An induction generator's two power devices need cooling during short bursts: 2.5 s, four times a minute, in rooms up to 35 °C. Datum: the board's upper face under the part's centre, in mm; air flows along y.
- Transistor, 15.9 wide, 33 W: mounting face x 22, M3 hole at y 10, z 20; it covers z 5 to 26. Its tab is live, so an insulating pad 0.3 thick lies between.
- Rectifier, 30 wide, 9 W: mounting face x -22, M3 hole at y -11.5, z 20; it covers z 9 to 29.
- Thermistor lug: M3 hole at x -22, y 18, z 20.
- Board: M3 screws from below at (-9,-18) and (9,18). Live copper runs beneath.
- A fan's duct, 44 wide, ends in front of the part; the ceiling is at z 39.
- 20,000 a year.

Heat comes in bursts, so metal mass matters as much as fin area. The part is an aluminium 6063 extrusion, 44 mm wide and 33 mm high, sawn to 56 mm. It weighs about 100 g and stores 90 J/K, so a burst of 42 W for 2.5 s warms it by 1.2 K. The fan removes the average of 7 W between bursts.

The devices stand on two upright flanks, 4.5 mm thick, which give the M3 threads enough depth. A 4 mm base joins them. Between them rise five fins, 26 mm tall, tapering from 2 to 1.3 mm for the die. They run along the air stream at 6 mm pitch.

Two feet 3 mm high lift the base off the copper. They belong to the section, so they cost no machining. Their screw holes fall between fins. After sawing, only five holes are drilled and tapped.

The feet themselves don't clear the copper: they lie bare on the board for the full 56 mm, and solder mask is no insulation. So the board's designer is asked to keep its upper copper 3 mm away from both strips, x -12 to -6 and 6 to 12, and its lower copper 3 mm away from the screws' heads and washers. Live tracks can still cross under the feet on the lower copper, with the board's laminate between. The model below shows the heat sink alone; the insulating pad and the board are pieces of their own.

The part in OpenSCAD (millimetres):

```openscad
// Heat sink.

$fn = 96;

eps = 0.01;

SINK_W = 44;
SINK_L = 56;
SINK_H = 33;
SINK_FOOT = 3;
SINK_BASE = 4;
FLANK = 4.5;
FIN_PITCH = 6;
FINS = 5;
SINK_HOLES = [[-9, -18], [9, 18]];

// on the sink's flanks
IGBT_Y = 10;
BRIDGE_Y = -11.5;
SENSOR_Y = 18;
DEVICE_Z = 20;
PAD_AT = [SINK_W / 2, IGBT_Y, DEVICE_Z];
BRIDGE_AT = [-SINK_W / 2, BRIDGE_Y, DEVICE_Z];
SENSOR_AT = [-SINK_W / 2, SENSOR_Y, DEVICE_Z];

root = SINK_FOOT + SINK_BASE;

// Rounds every corner of a profile, inner and outer, with radius r.
module round_corners(r) {
    offset(r = r) offset(r = -2 * r) offset(delta = r) children();
}

// A tapered fin, sunk a little into the base.
module fin() {
    h = SINK_H - root;
    polygon([[-1, -eps], [1, -eps], [1, 0], [0.65, h], [-0.65, h], [-1, 0]]);
}

// Two thick flanks for the devices, tapered fins between them, two feet.
module sink_section() {
    round_corners(0.5) {
        difference() {
            translate([-SINK_W / 2, SINK_FOOT])
                square([SINK_W, SINK_H - SINK_FOOT]);
            translate([-SINK_W / 2 + FLANK, root])
                square([SINK_W - 2 * FLANK, SINK_H]);
        }
        for (i = [0 : FINS - 1])
            translate([(i - (FINS - 1) / 2) * FIN_PITCH, root])
                fin();
        for (p = SINK_HOLES)
            translate([p[0] - 3, 0])
                square([6, SINK_FOOT + eps]);
    }
}

difference() {
    rotate([90, 0, 0])
        linear_extrude(height = SINK_L, center = true)
            sink_section();

    // M3
    for (p = SINK_HOLES)
        translate([p[0], p[1], -1])
            cylinder(r = 1.5, h = root + 2);

    // M3
    for (at = [PAD_AT, BRIDGE_AT, SENSOR_AT])
        translate(at)
            rotate([0, 90, 0])
                cylinder(r = 1.5, h = 2 * (FLANK + 1), center = true);
}
```
